A toothed belt runs across the machine near the floor, between two pulleys. A downward-facing channel guards it from above: 100 wide outside, 40 high, 1,412 long. We need the underside closed against fingers and lint, in two equal pieces that one person can take off.

Take the channel's top as z = 0 and the machine's middle as y = 0. The pulleys' flanges reach y = ±756.5, past the channel's ends; frame tubes stand at y = ±760. The lowest turning screw head is at z = −38. Nothing may hang below the frame at z = −60. One leg of the channel has M4 threads at z = −20, at y = ±100 and ±660. There is no load but a knock from a broom. 120 pieces a year.

The channel stops short of the pulleys, so a flat lid on it would leave them bare. A U that wraps the channel from below can run on past its ends.

Each cover is 756 long, from y = 2 to 758. That passes the pulley's flange by 1.5 and leaves 2 to the frame tube. It is 104 wide outside in 1.5 mm sheet, so 101 inside: 1 mm of play over the channel. Walls 42 high put the floor's inner face at z = −42.5, which is 4.5 below the turning screw head, and the underside at −44.

Laser-cut DC01 with two folds needs no tool of its own, and zinc plating suits a place near the floor. Only one wall has holes, two of 4.5 mm, 560 apart. Two screws clamp that wall flat to the channel's leg and carry the cover's 1.6 kg. The channel only stops the other wall from being pushed inward, so two screws free the cover.

The sheet alone doesn't close the underside against lint: a slit of 4 mm is left between the two covers, and one of 2 mm at each frame tube. A finger can't pass, but lint can. So each of the three slits is closed with a strip of cloth tape, 25 wide and 104 long, stuck on from below and renewed whenever a cover comes off. The frame tubes reach 16 lower than the covers, so there the strip is folded lengthwise into the corner: 13 of its width on the cover, 2 over the slit and 10 on the tube's side.

CAD program (CadQuery, mm):

```python
"""Belt cover."""

import cadquery as cq

CLEAR = {3: 3.4, 4: 4.5, 5: 5.5, 6: 6.6, 8: 9, 10: 11}
TUBE = 60
POST_Y = 790
BAY_Y = POST_Y - TUBE / 2
LINK_Z = 135
COVER, COVER_T, COVER_Z, COVER_BOLTS = (104, BAY_Y - 4, 42), 1.5, 111, (-280, 280)


def channel(width, length, height, t, r):
    """A bent sheet, open at the top and the ends; r is the inside radius."""
    inside = (
        cq.Workplane("XY", origin=(0, 0, t))
        .box(width - 2 * t, length, height, centered=(True, True, False))
        .edges("|Y and <Z")
        .fillet(r)
    )
    return (
        cq.Workplane("XY")
        .box(width, length, height, centered=(True, True, False))
        .edges("|Y and <Z")
        .fillet(r + t)
        .cut(inside)
    )


def make_belt_cover():
    """Two of them close the guard from below, and reach past the pulleys.

    The origin is the middle of the cover's underside, which lies 44 below the channel's top and 380 from the machine's middle.
    LINK_Z and COVER_Z are heights above the floor.
    Cloth tape, which isn't drawn, closes the slits at the cover's ends.
    """
    width, length, height = COVER
    holes = (
        cq.Workplane("YZ", origin=(-width / 2, 0, 0))
        .pushPoints([(y, LINK_Z - COVER_Z) for y in COVER_BOLTS])
        .circle(CLEAR[4] / 2)
        .extrude(COVER_T)
    )
    return channel(width, length, height, COVER_T, COVER_T).cut(holes)


result = make_belt_cover()
```
